When a 125 A, 400 V contact opens, a stack of four plates beside it must draw in the arc, split it and cool it. Each plate spans two insulating cheeks, 1 mm thick, 20 mm long and 21 mm apart, and fixes itself in their 10.2 x 1.31 mm slots, which repeat every 3.2 mm. Measured from the middle of the cheeks, the moving contact is 13 mm wide, ends 3 mm short of that middle, and travels at right angles to the plates; gas leaves at the far end. With 16 such stacks in a product, 128,000 plates are needed a year.

The plate must attract the arc, so it is magnetic: DC01 steel, zinc plated against rust. At 1.21 mm thick it fits the slots and leaves 2 mm between plates for arc and gas.

A notch 16 mm wide lets the 13 mm contact pass with 1.5 mm each side. It narrows to a point beyond the contact's end. Steel on three sides pulls the arc into that point, away from the tips. The two legs stay 2.5 mm wide beside the contact.

Tabs 10 mm wide pass through the cheeks, and their ends are staked over by 0.3 mm. Each head is 0.3 mm high and spreads 0.3 mm over both faces along 9 mm. That takes 2 x 0.3 x 0.3 x 9 = 1.62 mm3, or 0.13 mm more of a 10 x 1.21 mm tab, so the blank's tabs must stand 0.43 mm out of the cheeks before staking. The plates thus tie the stack together with no screws or glue.

At 128,000 a year the outline is blanked from strip in a single stroke. The blank is flat, with 1 mm corner radii on the notch and legs, and can be barrel plated in bulk.

The part in FreeCAD (millimetres):

```python
"""Arc plate, drawn as staked in its cheeks. The blank is flat, and its tabs are 0.13 mm longer."""

import FreeCAD as App
import Part
from FreeCAD import Vector

BRIDGE_W = 13
CHUTE_L = 20
ARC_W = 21
ARC_T = 1.21
ARC_TAB = 10
CHEEK_T = 1
ARC_PLAY, ARC_HEAD = 1.5, 0.3  # beside the moving contact, which is BRIDGE_W wide; the tabs' staked ends
ARC_NOTCH_YS = (4, -1.8, -8)  # an arc plate's notch: its point, its shoulders and the legs' ends
SIDES = (-1, 1)


def row(count, pitch, middle=0):
    return [middle + (k - (count - 1) / 2) * pitch for k in range(count)]


def round_corners(plate, r):
    """Fillet the upright edges of a plate that is ARC_T thick and stands on z = 0."""
    upright = [e for e in plate.Edges if abs(e.CenterOfMass.z - ARC_T / 2) < 1e-4]
    return plate.makeFillet(r, upright)


def mirrored(points):
    return [(-x, y) for x, y in reversed(points) if x]


def both_sides(half):
    """A right-hand run of points and its mirror image."""
    return half + mirrored(half)


def arc_plate_blank(tail):
    side, end, notch = ARC_W / 2, CHUTE_L / 2, BRIDGE_W / 2 + ARC_PLAY
    point, shoulder, toe = ARC_NOTCH_YS
    plan = [(0, point), (notch, shoulder), (notch, toe), (side, toe), (side, end)]  # the notch draws the arc in
    points = [Vector(x, y, 0) for x, y in both_sides(plan)]
    face = Part.Face(Part.makePolygon(points + points[:1]))
    plate = round_corners(face.extrude(Vector(0, 0, ARC_T)), 1)
    reach = CHEEK_T + tail
    tabs = [
        round_corners(Part.makeBox(2 * reach, ARC_TAB, ARC_T, Vector(s * side - reach, -ARC_TAB / 2, 0)), 0.4)
        for s in SIDES
    ]
    return plate.multiFuse(tabs).removeSplitter()


head_l = ARC_TAB - 1
heads = [
    Part.makeBox(ARC_HEAD, head_l, ARC_T + 2 * ARC_HEAD, Vector(x - ARC_HEAD / 2, -head_l / 2, -ARC_HEAD))
    for x in row(2, ARC_W + 2 * CHEEK_T + ARC_HEAD)
]

result = arc_plate_blank(ARC_HEAD).multiFuse(heads).removeSplitter()
Part.show(result)
```
